Design the front, roof and back of the housing over a gantry's left end; 30 a year. Flat plates close its sides at u = -238 and 163.

u is outward from the rail's centre, y rearward from the beam's middle, z from the floor.

Inside:
- motor, y -390 to -210, top z = 961; its cables join its inward side, at z = 901 and 944
- beam bellows, y -157 to 113, top z = 1165
- base plate, back to y = 290

Outside:
- rail covers, up to z = 587 under the housing; beside it, from u = 170 outward, the outer one rises to 625
- a cable tray behind, from y = 196, above z = 957

Front and rear each take:
- rail bellows: two M5 screws, driven from outside only, u = ±90, z = 601
- light-curtain frame: M8 screws, u = 140, z = 742 and 970
- M16 cable gland, u = 140, z = 690

Three cables and an oil tube enter from behind near u = -165, z = 778. The frame, 12 kg centred at z = 1050, is braked at 15 m/s².

One strip of 2 mm DC01, 401 mm wide, follows the contents in steps. It is laser-cut with all its holes and folded six times to an 8 mm inside radius. Separate panels would need seams at every step.

From the front at y = -465 the roof lies at z = 1045, which clears the motor by 82 mm and leaves flat sheet around the frame's upper screw at z = 970. It then rises to 1235 between y = -180 and 190, around the beam's bellows. The back of that tall part stops 6 mm short of the cable tray. A low tail, 715 high, runs on to y = 350 over the base plate. The hem at z = 590 passes 3 mm above the rail covers under it.

Holes are 7 mm for the M5 weld nuts' collars, 9 for M8 and 16.5 for the glands. The cables get a window of 88 x 72 mm with round corners. Braking the frame puts up to 12 x 15 x 308 / 228 = 243 N on an upper screw.

CAD program (FreeCAD, mm):

```python
"""Left hood. It is drawn for the right end, with x = u, and then mirrored, so that x = -u in the result.

y = 3460 is the beam's middle; z runs from the floor.
"""

import FreeCAD as App
import Part
from FreeCAD import Vector


def span(pair):
    return pair[1] - pair[0]


CLEAR = {3: 3.4, 4: 4.5, 5: 5.5, 6: 6.6, 8: 9, 10: 11, 12: 13.5, 16: 17.5}
NUT_PILOT = {4: 6, 5: 7, 6: 8}  # a weld nut's centring collar, and the hole for it
HOOD_T, HOOD_R, HOOD_U = 2, 8, (-240, 165)
HOOD_Y = (2995, 3280, 3650, 3810)  # front, step, back of the tall part, tail
HOOD_Z = (590, 715, 1045, 1235)  # hem, tail, step, top
CABLE_WINDOW, HOOD_WINDOW_AT, GLAND_D, GLAND_Z = (88, 72, 15), (-165, 778), 16, 690  # the cables' ways in
FRAME_U = 140
STUBS_Z = (742, 970)
Y_PLEATS_EYE = 54  # the end frame's screws below the bellows' top
Y_BELLOWS_TOP = 655
Y_BELLOWS_TABS = (-90, 90)
Y_BELLOWS_EYE = Y_BELLOWS_TOP - Y_PLEATS_EYE
FRONT = Vector(0, -1, 0)
BACK = Vector(0, 1, 0)


def at_x(x):
    """Sketch plane (y, z) that faces right."""
    return App.Placement(Vector(x, 0, 0), App.Rotation(Vector(1, 1, 1), 120))


def at_y(y):
    """Sketch plane (x, z) that faces the front."""
    return App.Placement(Vector(0, y, 0), App.Rotation(Vector(1, 0, 0), 90))


def row(pitch, count, centre=0):
    return [centre + pitch * (k - (count - 1) / 2) for k in range(count)]


def outline(*points):
    """A closed face through the points, with square corners; the third number rounds the corner."""
    edges = []
    for before, point, after in zip([points[-1], *points], points, [*points[1:], points[0]]):
        corner, r = Vector(point[0], point[1], 0), point[2]
        following = Vector(after[0], after[1], 0)
        back = (Vector(before[0], before[1], 0) - corner).normalize()
        on = (following - corner).normalize()
        if r:
            centre = corner + (back + on) * r
            middle = centre - (back + on).normalize() * r
            edges.append(Part.Arc(corner + back * r, middle, corner + on * r).toShape())
        edges.append(Part.LineSegment(corner + on * r, following - on * after[2]).toShape())
    return Part.Face(Part.Wire(edges))


def bent(points, t, radius):
    """The section of folded sheet: one face runs through the points, the metal lies to its left."""
    points = [Vector(y, z, 0) for y, z in points]
    ways = [(b - a).normalize() for a, b in zip(points, points[1:])]
    near, far = [], []
    for p, a, b in zip(points, [ways[0], *ways], [*ways, ways[-1]]):
        q = p + Vector(-a.y - b.y, a.x + b.x, 0) * (t / (1 + a.dot(b)))
        turn = a.cross(b).z
        folded = abs(turn) > 1e-6
        near.append((p.x, p.y, radius + t * (turn > 0) if folded else 0))
        far.append((q.x, q.y, radius + t * (turn < 0) if folded else 0))
    return outline(*near, *far[::-1])


def window(x, y, radius=4):
    """A rounded rectangle between two pairs of limits."""
    return outline((x[0], y[0], radius), (x[1], y[0], radius), (x[1], y[1], radius), (x[0], y[1], radius))


def opening(size, centre):
    """A rounded rectangle of this width, height and radius."""
    return window(row(size[0], 2, centre[0]), row(size[1], 2, centre[1]), size[2])


def rounds(points, way, d, length):
    """Cylinders that start at the points and run along way."""
    return [Part.makeCylinder(d / 2, length, Vector(*p), way) for p in points]


HOOD = [(HOOD_Y[3], HOOD_Z[0]), (HOOD_Y[3], HOOD_Z[1]), (HOOD_Y[2], HOOD_Z[1]), (HOOD_Y[2], HOOD_Z[3]), (HOOD_Y[1], HOOD_Z[3]), (HOOD_Y[1], HOOD_Z[2]), (HOOD_Y[0], HOOD_Z[2]), (HOOD_Y[0], HOOD_Z[0])]


def hood():
    section = bent(HOOD, HOOD_T, HOOD_R)
    section.Placement = at_x(HOOD_U[0] + HOOD_T)
    wrap = section.extrude(Vector(span(HOOD_U) - 2 * HOOD_T, 0, 0))

    cables = opening(CABLE_WINDOW, HOOD_WINDOW_AT)
    cables.Placement = at_y(HOOD_Y[2])
    cuts = [cables.extrude(FRONT * HOOD_T)]
    for y, way in ((HOOD_Y[0], BACK), (HOOD_Y[3], FRONT)):
        cuts += rounds([(u, y, Y_BELLOWS_EYE) for u in Y_BELLOWS_TABS], way, NUT_PILOT[5], HOOD_T)
        cuts += rounds([(FRAME_U, y, GLAND_Z)], way, GLAND_D + 0.5, HOOD_T)  # a light curtain's cable
    for y, way in ((HOOD_Y[0], BACK), (HOOD_Y[2], FRONT)):
        cuts += rounds([(FRAME_U, y, z) for z in STUBS_Z], way, CLEAR[8], HOOD_T)
    return wrap.cut(cuts)


result = hood().mirror(Vector(0, 0, 0), Vector(1, 0, 0))
Part.show(result)
```
